Air enters each of a drone's two engine pods through this ring, which leads it to the compressor.

Datum: the flat front face of the pod's metal cowl, positive aft, all on the engine's axis.

- The cowl's face is a ring with a 92 mm opening, 116 mm outside. Its outer corner is rounded by 4 mm, so it is flat only to 110 mm.
- The engine's intake starts at 51, with a 76 mm bore. The engine may shift a little; don't touch it.
- A starter, 32 mm across, sticks forward from the intake to -11.
- The engine draws about 0.5 kg/s, also standing still before launch, so the air must turn in smoothly from the sides.
- At 500 km/h the ring's front sees 11.8 kPa.
- -20 to 50 °C; this is the cool end.
- 120 a year.

Standing still is the hard case: air comes from all sides and would break away from a sharp edge. The lip therefore reaches 25 mm forward of the cowl and curls from 115 mm outside, over a 90 mm front edge, into a 78 mm throat. At 0.5 kg/s the air passes the throat at about 85 m/s, and the starter just behind it at over 100 m/s.

A straight duct carries on at that bore to 45 mm, which leaves 6 mm before the engine. The starter has 23 mm of air round it.

A short spigot, 0.07 mm under the cowl's opening in radius, centres the ring for bonding, and a flat shoulder sits on the cowl's face. The cowl's rounded corner leaves a groove under the shoulder's edge, 2.6 mm wide and up to 1 mm deep; fill it flush with the adhesive.

At 500 km/h ram pressure pushes the ring on with 66 N at most. Standing still at full thrust, suction round the lip pulls it forward instead, with about 20 N (half of 0.5 kg/s x 85 m/s). The glue must hold that: on 2800 mm² of flat face it is under 0.01 MPa.

The duct's wall is 1.5 mm. The lip is hollow, behind a wall that grows from 3 mm at the shoulder to 8 mm at the front edge. That cavity would trap a moulding core, but sintered PA12 only needs a way out for powder, a 3.5 mm gap round the duct.

The model, in OpenSCAD:

```openscad
// Intake lip.

$fn = 240;

BOND = 0.07;  // least glue line; skins are bonded with an elastic, gap-filling adhesive that lets them move with heat
PRINT_WALL = 1.5;
LIP = 25;

small = 58;  // radius at the small end
mouth = 46;  // radius of the mouth
throat = 39;
duct = 45;
steps = 24;  // facets in each span of the lip's curve

// the lip's curve: points, and its direction and speed at each
knots = [[small - 0.5, 0], [small - 5, -17], [45, -LIP], [throat, -14]];
tangents = [[-0.221294, -0.922057], [-0.520721, -1.014773], [-0.761381, -0.058649], [0, 1.65539]];

// point at t (0 to 1) on the cubic from p to q, with tangents u and v per mm of chord
function cubic(p, q, u, v, t) =
    let (h = norm(q - p))
    (1 + 2 * t) * pow(1 - t, 2) * p
    + t * pow(1 - t, 2) * h * u
    + t * t * (3 - 2 * t) * q
    + t * t * (t - 1) * h * v;

curve = [
    for (i = [0 : len(knots) - 2], k = [0 : steps - 1])
        cubic(knots[i], knots[i + 1], tangents[i], tangents[i + 1], k / steps)
];

module lip() {
    rotate_extrude()
        polygon(concat(curve, [
            [throat, -14], [throat, duct], [throat + PRINT_WALL, duct], [throat + PRINT_WALL, -12],
            [45, -17], [small - 4, -2], [mouth - 2, -2],
            [mouth - 2, 4], [mouth - 1, 4], [mouth - BOND, 3], [mouth - BOND, 0]
        ]));
}

lip();
```
